A carton gripper hangs from a robot's tool flange by one plate, which is yours. Centre and top face are the datum.

Above: a 200 mm flange with six M10 threads on a 160 mm circle, a 10 mm pin on that circle at x = 80, midway between two of them, standing 10 mm proud, and a loose centring ring, 99.96 mm across, that stands 7.8 mm out of it. Below: a rotary union with a 69.5 mm spigot, 4 mm long, and four M6 × 16 screws on a 92 mm circle, at 45° to x, through its 8 mm flange. Its stem, 40 mm thick, passes up through the middle. Also below: two beams along x, 40 mm wide, at y = ±140, each held by two M10 screws at x = ±125 that come from above.

Gripper and cartons weigh 180 kg together, and swing pulls them sideways with 1.9 kN about 300 mm below. Plate weight comes off the cartons. 400 a year.

Weight decides the material: at 300 × 330 × 20 mm, aluminium 6061-T6 weighs about 5 kg and steel would weigh about 15. The blank is laser-cut. Only the centring recess, the 70 mm hole and the 0.5 mm chamfers are milled, and the other holes are drilled in a jig.

The outline runs 25 mm outside the centres of the four beam screws, with 15 mm corners.

The thickness comes from the middle. The recess for the ring is 100 mm across and 8 mm deep, and the union's M6 threads lie beneath it. The screws reach 8 mm into them, and 12 mm leaves room beyond the tips, which makes 20 mm in all. Strength is no issue: the swing's 570 N m puts about 2 kN on each beam and the weight adds 0.9 kN, and 60 mm outside the flange screws those 2.9 kN make only 9 MPa.

A 70 mm hole centres the union and passes its stem. The pin's hole is 10.1 mm, so the pin sets only the angle while the ring does the centring.

CAD program (build123d, mm):

```python
"""Adapter plate."""

import math
from collections import namedtuple
from build123d import *

LEAD_IN = 1
EDGE_BREAK = 0.5
CLEARANCE = {3: 3.4, 4: 4.5, 5: 5.5, 6: 6.6, 8: 9, 10: 11, 12: 13.5, 16: 17.5, 20: 24, 24: 26}  # ISO 273
Bolts = namedtuple("Bolts", "count size circle length")
FLANGE_BORE = 100
FLANGE_BORE_DEPTH = 8
FLANGE_PIN = 10
TOOL_BOLTS = Bolts(6, 10, 160, 35)
UNION_BOLTS = Bolts(4, 6, 92, 16)
ADAPTER_SIZE, ADAPTER_BORE = (300, 330, 20), 70
BEAM_Y = 140
CROSS_BAR_X = (-625, -125, 125, 625)
FLIP = Rot(180, 0, 0)


def polar(radius, angle, centre=(0, 0)):
    return centre[0] + radius * math.cos(math.radians(angle)), centre[1] + radius * math.sin(math.radians(angle))


def circle_of(bolts, start=0.5):
    """A ring of holes, the first so many pitches past +x."""
    return [polar(bolts.circle / 2, (k + start) * 360 / bolts.count) for k in range(bolts.count)]


def corners(x, y):
    return [(x, y), (-x, y), (-x, -y), (x, -y)]


FLANGE_PIN_SPOT = (TOOL_BOLTS.circle / 2, 0)
ADAPTER_SPOTS = corners(CROSS_BAR_X[2], BEAM_Y)


def half_section(points, radius=0):
    """The face in the XZ plane through (r, z) points, for a revolve about Z; corners off the axis are rounded by radius."""
    face = Face(Wire.make_polygon([(r, 0, z) for r, z in points]))
    return face.fillet_2d(radius, [v for v in face.vertices() if v.X > 0.01]) if radius else face


def outline(points, radius=0):
    face = Face(Wire.make_polygon(points))
    return face.fillet_2d(radius, face.vertices()) if radius else face


def spun(points, radius=0):
    with BuildPart() as solid:
        revolve(half_section(points, radius), Axis.Z)
    return solid.part


def rectangle(length, width, radius=0):
    return outline(corners(length / 2, width / 2), radius)


def at_each(place, spots, z=0):
    return [place * Pos(x, y, z) for x, y in spots]


def sink(place, spots, points):
    """Cuts a turned hollow at each spot of a face; the face's z points out of the metal."""
    tool = spun(points)
    add([spot * tool for spot in at_each(place, spots)], mode=Mode.SUBTRACT)


def bored(place, spots, d, depth, lead=0):
    mouth = [(d / 2 + lead, 0), (d / 2, -lead)] if lead else [(d / 2, 0)]
    sink(place, spots, [(0, 0), *mouth, (d / 2, -depth), (0, -depth)])


CENTRE = [(0, 0)]
ADAPTER_UNDERSIDE = Pos(0, 0, -ADAPTER_SIZE[2]) * FLIP


def adapter_outline():
    return rectangle(*ADAPTER_SIZE[:2], 15)


with BuildPart() as plate:
    extrude(adapter_outline(), -ADAPTER_SIZE[2])
    chamfer(plate.faces().filter_by(Plane.XY).edges(), EDGE_BREAK)
    Hole(ADAPTER_BORE / 2)
    bored(Location(), CENTRE, FLANGE_BORE, FLANGE_BORE_DEPTH, LEAD_IN)
    bored(Location(), [FLANGE_PIN_SPOT], FLANGE_PIN + 0.1, ADAPTER_SIZE[2], LEAD_IN / 2)
    bored(ADAPTER_UNDERSIDE, circle_of(UNION_BOLTS), UNION_BOLTS.size, ADAPTER_SIZE[2] - FLANGE_BORE_DEPTH)
    with Locations(*circle_of(TOOL_BOLTS), *ADAPTER_SPOTS):
        Hole(CLEARANCE[TOOL_BOLTS.size] / 2)

result = plate.part
```
